- Needed: 2,000 a year, to take the drive from a small servo motor to the first wheel of its gear train.
- Datum: the motor's front face, z along the shaft. The shaft is 1 mm, ends at z 2.0, and has a flat 0.1 deep from z 0.85 up. The motor's nose ends at z 0.5.
- Mating wheel: 25 teeth, module 0.3, 20°, profile shift -0.6, axis 4.8 away, face from z 1.40 to 1.80.
- The pinion, already on the motor, passes through a 3.53 mm hole with the motor's nose behind it. It then moves endwise into mesh with a wheel that is already in place.
- Another wheel turns above, from z 2.6.
- Load: 4.4 mN m at up to 33,700 rpm, both ways, greased.

The centres fix the count: 2 x 4.8 / 0.3 - 25 = 7 teeth. Seven teeth at 20° are undercut below a shift of 0.59, so I use +0.6, which also matches the wheel. The tip is then 2.93 mm and passes the 3.53 mm hole.

The tooth force is small, 4.4 / 1.05 = 4.2 N, but each tooth meets the wheel at motor speed. The pinion is hobbed in 16MnCr5 and case-hardened.

The wheel uses only 0.4 mm of face. I make the pinion 1.15 mm long to use the whole flat. The broached bore is 0.02 mm over the shaft and is bonded: the flat carries the torque, and no press fit strains the 0.35 mm of steel under the tooth roots.

A 0.2 mm chamfer at the free end helps the teeth find their mesh. It starts at z 1.80, where the wheel's face ends.

The part in CadQuery (millimetres):

```python
"""Motor pinion. Origin: the middle of its lower end, at z 0.85 from the motor's front face.

DECK_Z (that face) and MOTOR_PINION_Z (the pinion's two ends) are heights above the base of the servo's case.
"""

import math
import cadquery as cq

MESH_1 = (7, 25, 0.6, 20)
MODULE = 0.3
PINION_ADDENDUM = 0.78
BACKLASH = 0.006  # off each gear's teeth


def pinion_tip(mesh):
    return MODULE * (mesh[0] + 2 * (mesh[2] + PINION_ADDENDUM))


DECK_Z = 17.25
MOTOR_SHAFT_D = 1
MOTOR_SHAFT_L = 2
MOTOR_FLAT = 0.1
MOTOR_PINION_Z = (18.1, DECK_Z + MOTOR_SHAFT_L)
BOND_GAP = 0.02  # across the motor's shaft; a press fit would crack this small hard gear
MESH_LEAD_IN = 0.2


def flatted(d, flat):
    """A round with a flat of this depth toward +x."""
    x = d / 2 - flat
    y = math.sqrt((d / 2) ** 2 - x**2)
    return cq.Workplane("XY").moveTo(x, y).threePointArc((-d / 2, 0), (x, -y)).close()


def tooth_outline(teeth, shift, angle, tip_d, thicker=0.0):
    """Involute teeth, the first one on +x."""
    alpha, pitch = math.radians(angle), MODULE * teeth / 2
    base, root, tip = pitch * math.cos(alpha), pitch + MODULE * (shift - 1.25), tip_d / 2
    involute = lambda a: math.tan(a) - a
    thick = MODULE * (math.pi / 2 + 2 * shift * math.tan(alpha)) - BACKLASH + thicker
    half = lambda r: thick / (2 * pitch) + involute(alpha) - involute(math.acos(min(base / r, 1)))
    at = lambda r, a: (r * math.cos(a), r * math.sin(a))
    foot = base if base > root + 0.1 * MODULE else root
    radii = [foot + (tip - foot) * (k / 4) ** 1.5 for k in range(5)]
    step = 2 * math.pi / teeth
    outline = cq.Workplane("XY").moveTo(*at(root, -half(foot)))
    for k in range(teeth):
        mid = k * step
        if foot > root:
            outline = outline.lineTo(*at(foot, mid - half(foot)))
        outline = (
            outline.spline([at(r, mid - half(r)) for r in radii[1:]], includeCurrent=True)
            .threePointArc(at(tip, mid), at(tip, mid + half(tip)))
            .spline([at(r, mid + half(r)) for r in radii[-2::-1]], includeCurrent=True)
        )
        if foot > root:
            outline = outline.lineTo(*at(root, mid + half(foot)))
        outline = outline.threePointArc(at(root, mid + step / 2), at(root, mid + step - half(foot)))
    return outline.close()


width, tip = MOTOR_PINION_Z[1] - MOTOR_PINION_Z[0], pinion_tip(MESH_1)
lead_in = cq.Workplane(obj=cq.Solid.makeCone(tip / 2 - MESH_LEAD_IN + width, tip / 2 - MESH_LEAD_IN, width))

result = (
    tooth_outline(MESH_1[0], *MESH_1[2:], tip)
    .extrude(width)
    .intersect(lead_in)
    .cut(flatted(MOTOR_SHAFT_D + BOND_GAP, MOTOR_FLAT).extrude(width))
)
```
